- Yearly need: 900. It is a robot's forearm and elbow housing, in a dusty weld shop.
- Datum on the elbow axis (x); y forward, z up. The forearm axis runs along y at z = 45.
- Elbow reducer: seat x = 140, flange Ø310, 16 M12 on Ø286, body Ø256 × 70.
- Elbow motor: face x = −80, spigot Ø180, four M12 on Ø215.
- Wrist: face y = 463, pilot Ø100, 12 M12 on Ø134.
- Motor plate: face y = −230, six M10, two Ø10 dowels. Three motors at x = −56, z = −160, 0, 160 drive shafts on the forearm axis by belts just ahead of it.
- Rear shaft bearing: Ø72, y = −165.
- Counterweight, 100 kg: four M16 through the plate's top and bottom edges.
- Stop buffers, 32 × 64, at radius 187 from the elbow: 70 kN each. They meet the link arm's stop block 1.5° past the elbow's range, which is 210° up and 58° down from square to that arm.
- Belts must be led on and their tension measured after assembly.

Three jobs meet here: an elbow drive across, shafts along, and belts at the rear. One hollow casting keeps their axes in place. It is A356, sand-cast on two cores and heat-treated to T6: one core for elbow and forearm, one for the belt case.

The forearm is a smooth tube with walls of about 13 mm. It narrows from a tall section at the elbow to a round nose 228 mm across, where the bending moment is least. The nose has a thick inner ring for the wrist's screws.

The elbow reducer and motor sit on opposite faces of the same housing, each centred by a bore. Solid lugs beside the reducer back the two stop buffers. The belt case is open to the rear, so belts and shafts go in before the motor plate or together with it. A side window, 38 × 150 mm, gives access to the belts afterwards. Ears above and below take the counterweight's bolts.

The model, in build123d:

```python
"""Arm."""

import math
from collections import namedtuple
from functools import cache
from build123d import *

X, Y, Z, ORIGIN = Vector(1, 0, 0), Vector(0, 1, 0), Vector(0, 0, 1), Vector(0, 0, 0)
CUT, KEEP = Mode.SUBTRACT, Mode.INTERSECT
LINK = 1000
FOREARM_RISE = 45
STOCK = 3
LEAD_IN = 0.8
SLIDE_FIT = 0.04
SPIGOT_PLAY = 0.03
PITCH = {3: 0.5, 4: 0.7, 5: 0.8, 6: 1, 8: 1.25, 10: 1.5, 12: 1.75, 16: 2}
CLEARANCE = {3: 3.4, 4: 4.5, 5: 5.5, 6: 6.6, 8: 9, 10: 11, 12: 13.5, 16: 17.5}
Motor = namedtuple("Motor", "square body cap cap_flats spigot bolts hole screw shaft shaft_l key rotor plug")
MAIN_MOTOR = Motor(192, 175, 60, 165, 180, 215, 14.5, 12, 32, 58, 10, 96, "Motor plug")
Reducer = namedtuple("Reducer", "flange flange_t body body_l bolts count screw carrier race output face input ratio")
MAIN_GEAR = Reducer(556, 20, 380, 70, 504, 24, 16, 280, 26, 444, 40, 32, 185)
ELBOW_GEAR = Reducer(310, 20, 256, 70, 286, 16, 12, 190, 20, 240, 40, 32, 185)
DOWEL_D = 10
DOWEL_L = 20
NOSE_DOWEL_R = 92
A3_RANGE = (-210, 58)
OVERRUN = 1.5
STOP_R = {"A1": 257, "A2": 322, "A3": 187}
Stop = namedtuple("Stop", "length w h mitre ahead bolts screw screw_l dowel buffer_h buffer_l")  # ahead: degrees from the link arm's middle line to the block
STOPS = {"A2": Stop(100, 50, 85, 15, -14, 56, 16, 100, 20, 80, 80), "A3": Stop(90, 32, 70, 22, 9, 56, 12, 80, 16, 64, 65)}
LUG_DRAFT = 1.2
FEELER_REACH = 29
FEELER_GAP = 2
NOTCH_D = 8
A2_SEAT = 140
LINK_LEFT = A2_SEAT + MAIN_GEAR.face
CLAMP_BOLTS = 76
A3_SEAT, A3_MOTOR_X = LINK_LEFT - ELBOW_GEAR.face, -80
PLATE_FRONT = -230
BELT_WALL = -166
ARM_NOSE = 463
Holes = namedtuple("Holes", "points out d depth kind pitch", defaults=(None,))  # kind: through, blind, flat, ream, dowel, bush, tap, tap through
Pocket = namedtuple("Pocket", "at out w h r rise mouth", defaults=(0,))  # mouth: how far above the floor a bore has its lead-in


def frame(at, out):
    """The plane at a point, looking along out; its y is up unless it lies level."""
    return Plane(at, x_dir=X if abs(out.Z) > 0.99 else Z.cross(out), z_dir=out)


def polar(r, angle):
    return r * math.cos(math.radians(angle)), r * math.sin(math.radians(angle))


def circle(at, out, d, angles):
    """Points on a bolt circle; a count gives even steps that straddle the axes."""
    angles = [(k + 0.5) * 360 / angles for k in range(angles)] if isinstance(angles, int) else angles
    return [frame(Vector(at), out).from_local_coords(polar(d / 2, a)) for a in angles]


def seat(at, out, d, rise=STOCK + 1):
    return Pocket(Vector(at), out, d, d, d / 2, rise)


def bored(at, out, d, depth):
    """A fitting bore with a lead-in."""
    return Pocket(Vector(at), out, d, d, d / 2, depth, depth)


def dowel_hole(at, out, play=SLIDE_FIT, d=DOWEL_D):
    """A reamed hole for the dowel that clocks a joint, which is pressed into one side and slips into the other"""
    return Holes([Vector(at)], out, d + play, DOWEL_L / 2 + 1, "dowel")


def notch(at, out):
    return Holes([Vector(at)], out, NOTCH_D, 0.2, "blind")


def shifted(points, by):
    return [Vector(p) + by for p in points]


def figure(plane, corners, grow=0):
    """A closed outline of (u, v) or (u, v, corner radius)."""
    with BuildSketch(plane) as sketch:
        turning = sum(a[0] * b[1] - a[1] * b[0] for a, b in zip(corners, [*corners[1:], corners[0]]))
        Polygon(*[c[:2] for c in (corners if turning > 0 else corners[::-1])], align=None)
        for u, v, r in (c for c in corners if len(c) > 2):
            fillet(sketch.vertices().sort_by_distance((u, v, 0))[0], r)
        if grow:
            offset(amount=grow)
    return sketch.sketch


def prism(plane, corners, amount, taper=0, mode=Mode.ADD, grow=0):
    return extrude(figure(plane, corners, grow), abs(amount), dir=plane.z_dir * math.copysign(1, amount), taper=taper, mode=mode)


def slab(at, out, w, h, r, amount, taper=0, mode=Mode.ADD):
    with BuildSketch(frame(Vector(at), out)) as sketch:
        if 2 * r >= max(w, h):
            Circle(r)
        elif r:
            RectangleRounded(w, h, r)
        else:
            Rectangle(w, h)
    return extrude(sketch.sketch, amount, taper=taper, mode=mode)


def rod(at, out, d, length, mode=Mode.ADD):
    return slab(at, out, d, d, d / 2, length, mode=mode)


def turned(profile, at=ORIGIN, out=Z, mode=Mode.ADD):
    """Revolves (radius, height) or (radius, height, corner radius) about out."""
    plane = frame(Vector(at), out)
    return revolve(figure(Plane(plane.origin, x_dir=plane.x_dir, z_dir=-plane.y_dir), profile), Axis(plane.origin, out), mode=mode)


def tap_drill(d, pitch=None):
    return round(d - (pitch or PITCH[d]) + 0.01, 1)


def hole_shape(holes):
    _, out, d, depth, kind, pitch = holes
    reamed, point_angle = kind in ("dowel", "bush"), 118 if kind == "bush" else 140
    mouth = [(d / 2 + LEAD_IN / 2, 0), (d / 2, -LEAD_IN / 2)] if reamed else [(d / 2, 0)]
    floor = [(0, -depth)]
    if reamed or kind in ("tap", "blind"):
        r, past = (tap_drill(d, pitch) / 2, 2 * (pitch or PITCH[d])) if kind == "tap" else (round(d - 0.3, 1) / 2, 1) if reamed else (d / 2, 0)
        floor = [*([(r, -depth), (r, -depth - past)] if past else []), (0, -depth - past - r / math.tan(math.radians(point_angle / 2)))]
    return turned([(0, 0), *mouth, (d / 2, -depth), *floor], ORIGIN, out, Mode.PRIVATE)


def pocket_shape(f):
    if not f.mouth:
        return slab(*f[:6], mode=Mode.PRIVATE)
    rim = [(f.r + LEAD_IN, z) for z in sorted({f.mouth, f.rise})]
    return turned([(0, 0), (f.r, 0), (f.r, f.mouth - LEAD_IN), *rim, (0, f.rise)], f.at, f.out, Mode.PRIVATE)


def machine(features):
    """Cuts a piece's faces and seats, then its holes."""
    pockets = [pocket_shape(f) for f in features.values() if isinstance(f, Pocket)]
    groups = [(f.points, hole_shape(f)) for f in features.values() if isinstance(f, Holes)]
    for tools in (pockets, [Pos(Vector(p)) * hole for points, hole in groups for p in points]):
        if tools:
            add(tools, mode=CUT)


def oval(y, x0, x1, z0, z1, n):
    """A section across y, highest at x = 0; n is 2 for an ellipse and more for a fuller one."""
    full = lambda v: math.copysign(abs(round(v, 9)) ** (2 / n), v)
    ring = [[full(v) for v in polar(1, a)] for a in range(0, 360, 15)]
    lean = 0.03 * min(n - 2, 1)
    points = [Vector(c * (x1 if c > 0 else -x0), y, (z0 + z1) / 2 + s * (z1 - z0) / 2 * (1 - lean * abs(c))) for c, s in ring]
    return Face(Wire([Edge.make_spline(points, periodic=True, parameters=OVAL_STEPS)]))


OVAL_STEPS = [6 * (k // 6) + (0, 1.3, 2.2, 3, 3.8, 4.7)[k % 6] for k in range(25)]


def side(x):
    return Plane.YZ.offset(x)


def level(z):
    return Plane.XY.offset(z)


def across(y):
    """The plane (x, z) at y; it looks toward -y."""
    return Plane.XZ.offset(-y)


def buffer_seat(plane, axis, angle, way, half, length, mitre):
    """The top edge of a buffer's seat, for a stop that has come round plane to an angle: x points outward, and way * y into the lug."""
    turn = angle + way * OVERRUN
    edge = Vector(*polar(STOP_R[axis], turn)) + Vector(*polar(half, turn + way * 90)) + Vector(*polar(length, turn + way * (90 + mitre)))
    return Plane(Location(plane) * Pos(edge) * Rot(0, 0, turn + way * mitre)), way


def block_seat(plane, axis, angle, way):
    """The seat of the buffer that a stop block meets when the link arm has come to an angle."""
    stop = STOPS[axis]
    return buffer_seat(plane, axis, angle + stop.ahead, way, stop.length / 2, stop.buffer_l, stop.mitre)


def stop_lug(top, way, outline, depth):
    prism(top, [(u, way * v, *r) for u, v, *r in outline], -depth, -LUG_DRAFT)


def buffer_pose(top, way, high):
    return Location(top) * Rot(way * (90 - LUG_DRAFT), 0, 0) * Pos(0, -way * high / 2, 0)


def buffer_holes(axis, seats, depth=14, kind="tap"):
    return {f"buffer screw {k + 1}": Holes([q.origin], q.z_dir, 8, depth, kind) for k, q in enumerate(Plane(buffer_pose(*s, STOPS[axis].buffer_h)) for s in seats)}


LUG_TOP = LINK_LEFT - 6
A3_GAUGE_ANGLE = 15
A3_GAUGE = Vector(LUG_TOP + FEELER_GAP + FEELER_REACH, *polar(STOP_R["A3"], A3_GAUGE_ANGLE)) + Z * LINK  # a gauge on the link arm; it stands over this part's notch when the forearm is square to that arm


def forearm(y):
    return Vector(0, y, FOREARM_RISE)


def on_plate(y, spots):
    return [Vector(x, y, z) for x, z in spots]


ARM_ROWS = [(-160, -100, 62, -150, 250, 3), (0, -104, 92, -132, 226, 2.8), (150, -104, 104, -104, 198, 2.5), (310, -110, 110, -80, 174, 2.15), (ARM_NOSE + STOCK, -114, 114, -69, 159, 2)]
PLATE_BOLTS = [(41, -215), (41, -80), (41, 130), (41, 245), (-70, -268), (-70, 320)]
PLATE_DOWELS = [(14, -266), (22, 320)]
REAR_BOLTS, FRONT_BOLTS = [(-30, -268), (-30, 305)], [(-106, -266), (-106, 305)]
ARM_CLAMP, ARM_CLAMP_SLANT, ARM_PAD, ARM_POST = Vector(106, 231, 98), 45, Vector(112, 312, 88), Vector(0, 285, 226)
SLEEVE_CLIPS = [Vector(x, -116, 246) for x in (18, -18)]
ARM_SPOT, EAR_FRONT = Vector(52, -200, -235), -185
A3_BUFFERS = [block_seat(side(LUG_TOP), "A3", 270 + end, way) for end, way in zip(A3_RANGE, (-1, 1))]
WINDOW_AT = Vector(54, -201, 25)
WINDOW_W = 38
WINDOW_H = 150
LID_W = 54
LID_H = 182
LID_SCREWS = [(u * (LID_W / 2 - 10), v * (LID_H / 2 - 8)) for u in (-1, 1) for v in (-1, 1)]
TUBE_BEARING = BELT_WALL + 1
KEEPERS = circle(forearm(TUBE_BEARING), -Y, 86, (90, 270))  # two washers keep the A4 tube's bearing in its seat
NOSE_DOWEL = dowel_hole(forearm(ARM_NOSE) + Z * NOSE_DOWEL_R, Y, 0)
ARM = {
    "rear face": Pocket(Vector(-45, PLATE_FRONT, 22), -Y, 230, 690, 40, STOCK + 1),
    "plate bolts": Holes(on_plate(PLATE_FRONT, PLATE_BOLTS), -Y, 10, 22, "tap"),
    "plate dowels": Holes(on_plate(PLATE_FRONT, PLATE_DOWELS), -Y, 10, EAR_FRONT - PLATE_FRONT, "ream"),
    "weight threads": Holes(on_plate(PLATE_FRONT, REAR_BOLTS), -Y, 16, EAR_FRONT - PLATE_FRONT, "tap through"),
    "weight bolts": Holes(on_plate(PLATE_FRONT, FRONT_BOLTS), -Y, CLEARANCE[16], EAR_FRONT - PLATE_FRONT, "through"),
    **{f"weight bolt flat {k + 1}": Pocket(at + X * 15, -X, 24, 46, 8, 52) for k, at in enumerate(on_plate(EAR_FRONT + 10, FRONT_BOLTS))},
    "tube bearing": bored(forearm(TUBE_BEARING + 12), -Y, 72 + SPIGOT_PLAY, 13),
    "keeper faces": Holes(shifted(KEEPERS, -Y), -Y, 20, 1, "flat"),
    "keeper screws": Holes(KEEPERS, -Y, 6, 10, "tap"),
    "tube way": seat(forearm(BELT_WALL + 22), -Y, 65, 10),
    "nose face": seat(forearm(ARM_NOSE), Y, 240),
    "nose pilot": bored(forearm(ARM_NOSE - 7), Y, 100, 7),
    "nose bolts": Holes(circle(forearm(ARM_NOSE), Y, 134, 12), Y, 12, 22, "tap through"),
    "nose dowel": NOSE_DOWEL,
    "A3 flange seat": bored((A3_SEAT, 0, 0), X, ELBOW_GEAR.flange, LUG_TOP - A3_SEAT),
    "A3 ring bolts": Holes(circle((A3_SEAT, 0, 0), X, ELBOW_GEAR.bolts, ELBOW_GEAR.count), X, 12, 24, "tap"),
    "A3 motor face": Pocket(Vector(A3_MOTOR_X, 0, 0), -X, 200, 200, 20, 28),
    "A3 motor bore": bored((A3_MOTOR_X + 6, 0, 0), -X, MAIN_MOTOR.spigot, 6),
    "A3 motor bolts": Holes(circle((A3_MOTOR_X, 0, 0), -X, MAIN_MOTOR.bolts, 4), -X, 12, 20, "tap through"),
    "clamp pad": seat(ARM_CLAMP, X, 110),
    "clamp bolts": Holes(circle(ARM_CLAMP, X, CLAMP_BOLTS, (ARM_CLAMP_SLANT, ARM_CLAMP_SLANT + 180)), X, 8, 26, "tap"),
    "accessory faces": Holes([ARM_PAD + Vector(3, 0, s * 42) for s in (-1, 1)], X, 26, 3, "flat"),
    "upper accessory thread": Holes([ARM_PAD + Z * 42], X, 10, 16, "tap"),
    "lower accessory thread": Holes([ARM_PAD - Z * 42], X, 10, 17, "tap through"),
    "post thread": Holes([ARM_POST], Z, 12, 24, "tap"),
    "clip threads": Holes(SLEEVE_CLIPS, Z, 8, 24, "tap through"),
    "spot face": Holes([ARM_SPOT + X * 4], X, 26, 4, "flat"),
    "spot thread": Holes([ARM_SPOT], X, 10, 16, "tap"),
    "A3 notch": notch((LUG_TOP, A3_GAUGE.Y, A3_GAUGE.Z - LINK), X),
    "lid screws": Holes([WINDOW_AT + Vector(0, *s) for s in LID_SCREWS], X, 5, 10, "tap"),
    **{f"grease plug way {k + 1}": Holes([X * (A3_SEAT + ELBOW_GEAR.flange_t / 2) + way * 168], way, 17, 14, "through") for k, way in enumerate((Z, -Z))},
    **buffer_holes("A3", A3_BUFFERS, 25, "tap through"),
}


@cache
def arm_belt_case():
    with BuildPart() as p:
        prism(across(PLATE_FRONT - STOCK), [(-142, -292, 40), (54, -292, 40), (54, 346, 30), (-142, 346, 30)], -90)
        prism(side(-150), [(-240, -310), (EAR_FRONT, -310), (EAR_FRONT, -248, 20), (-148, -195, 30), (-148, 235, 30), (EAR_FRONT, 286, 20), (EAR_FRONT, 350), (-240, 350)], 220, mode=KEEP)
        prism(level(-235), [(-150, -222), (-112, -214, 10), (-102, -140), (-150, -140)], 490, mode=CUT)
    return p.part


@cache
def arm_body():
    with BuildPart() as p:
        loft([oval(*row) for row in ARM_ROWS])
        turned([(0, -40), (120, -40), (171, 0), (166, LUG_TOP, 4), (0, LUG_TOP)], ORIGIN, X)
        slab(ORIGIN, -X, 224, 224, 30, -A3_MOTOR_X + STOCK, 2)
        slab((0, ARM_CLAMP.Y, ARM_CLAMP.Z), X, 116, 116, 58, ARM_CLAMP.X + STOCK, 2)
        slab((0, ARM_PAD.Y, ARM_PAD.Z), X, 48, 132, 23, ARM_PAD.X + 2, 2)
        for top, way in A3_BUFFERS:
            stop_lug(top, way, [(-34, -14), (-20, 0, 8), (15, 0), (7, 12, 6), (-23, 44), (-48, 30)], LUG_TOP)
        for way in (X, -X):
            slab(ARM_POST - Z * 40, way, 62, 80, 10, 24, 2)
            slab((0, SLEEVE_CLIPS[0].Y, SLEEVE_CLIPS[0].Z - 11.8), way, 28, 24, 5, 30, 1)
    return p.part


@cache
def arm_rooms():
    """The hollow of the forearm and elbow, and the belt case"""
    with BuildPart() as tube:
        loft([oval(y, x0 + 13, x1 - 13, z0 + 13, z1 - 13, n) for y, x0, x1, z0, z1, n in ARM_ROWS])
        prism(level(-200), [(-60, BELT_WALL + 20), (120, BELT_WALL + 20), (120, ARM_NOSE - 22), (-120, ARM_NOSE - 22), (-120, 150), (-60, 114)], 500, mode=KEEP)
        turned([(0, 10), (154, 10, 10), (152, 85), (131, 105), (131, A3_SEAT + STOCK), (152, A3_SEAT + STOCK), (152, LUG_TOP), (148, 220), (0, 220)], ORIGIN, X)
        slab((A3_MOTOR_X + 20, 0, 0), X, 180, 180, 20, 80)
        turned([(0, 0), (84, 0), (84, 110), (80, 150), (0, 150)], ORIGIN, -X)
        rod(forearm(400), Y, 90, 150)
    with BuildPart() as case:
        prism(across(BELT_WALL), [(-95, -205, 30), (-15, -205, 20), (28, -60, 40), (28, 0), (41, 25), (41, 70), (28, 95), (28, 232, 20), (-95, 232, 30)], 120)
        prism(across(EAR_FRONT - 5), [(-94, -240, 12), (24, -240, 12), (24, 280, 12), (-94, 280, 12)], 90)
        rod(forearm(BELT_WALL - 1), Y, 58, 22)
        slab(WINDOW_AT + X * 10, -X, WINDOW_W, WINDOW_H, 10, 50)
    return [tube.part, case.part]


@cache
def arm_casting():
    with BuildPart() as p:
        add(arm_body())
        add(arm_belt_case())
        for room in arm_rooms():
            add(room, mode=CUT)
    return p.part


with BuildPart() as p:
    add(arm_casting())
    machine(ARM)

result = p.part
```
